- This is the roof of a desk robot's hood. Two ball speakers stand on it and two push buttons come through it.
- Positions are from the hood's centre line and its front face.
- It lies between the front panel's inner face, 5 mm back, and the hood's rear edge at 160 mm. The side walls' lips are 264 mm apart.
- Speakers: up to 114 g each, glued on flats 42 mm across, at 67 mm left and 28 back, and at 82 mm right and 23 back.
- A plywood bridge is glued underneath, from 5 to 52 mm back.
- Buttons: 10 mm either side of centre, 25 back. Each stands on a spacer 12 mm across and 5 high, which rests on the bridge.
- Speaker leads with moulded plugs turn down 152 mm back, 89 to 100 mm right of centre; thin wires do so 94 mm to the left.
- White, indoors, one needed a year.

The bridge underneath takes the speakers' weight and the buttons' push, so the roof itself only has to cover. I use 5 mm paper-faced foam board, cut flat with a sharp knife to 264 x 155 mm. It must not go in a laser cutter: the usual polystyrene core melts back from the paper, which spoils the edges for gluing, and it can catch fire.

The button holes are 12.4 mm, sized for the spacers and not for the buttons' threads. The nuts then clamp button, spacer and plywood, and the foam between them isn't crushed. As the spacers are 5 mm high, the buttons sit level with the board.

The leads carry moulded plugs that would need large holes. Two notches, open at the rear edge, let the leads be laid in sideways instead. Each is 12 mm wide, centred 94 mm from the middle, and runs 23 mm in to a round end. That spans 88 to 100 mm, which covers the leads on both sides.

The part in CadQuery (millimetres):

```python
"""Top panel."""

import cadquery as cq

WIDTH = 267
FOAM = 5
DEPTH = 160
LIP = 1.5  # the outer paper and the foam on it, which a side panel keeps beside its rebates
NOTCH_X, NOTCH_W, NOTCH_Y = 94, 12, 143  # in the top's rear edge, for the speakers' leads
JOINT_PLAY = 0.4
BUTTON_X, BUTTON_Y = 10, 25
CAP_D = 12
SIDES = (-1, 1)
BUTTONS = [(way * BUTTON_X, BUTTON_Y) for way in SIDES]

panel = (
    cq.Workplane("XY")
    .pushPoints([(0, FOAM)])
    .box(WIDTH - 2 * LIP, DEPTH - FOAM, FOAM, centered=(True, False, False))
    .pushPoints([(way * NOTCH_X, DEPTH) for way in SIDES])  # the speakers' leads are laid in from the rear
    .slot2D(2 * (DEPTH - NOTCH_Y) + NOTCH_W, NOTCH_W, 90)
    .cutBlind(FOAM)
    .pushPoints(BUTTONS)  # for the spacers that the buttons stand on
    .circle((CAP_D + JOINT_PLAY) / 2)
    .cutBlind(FOAM)
)

result = panel
```
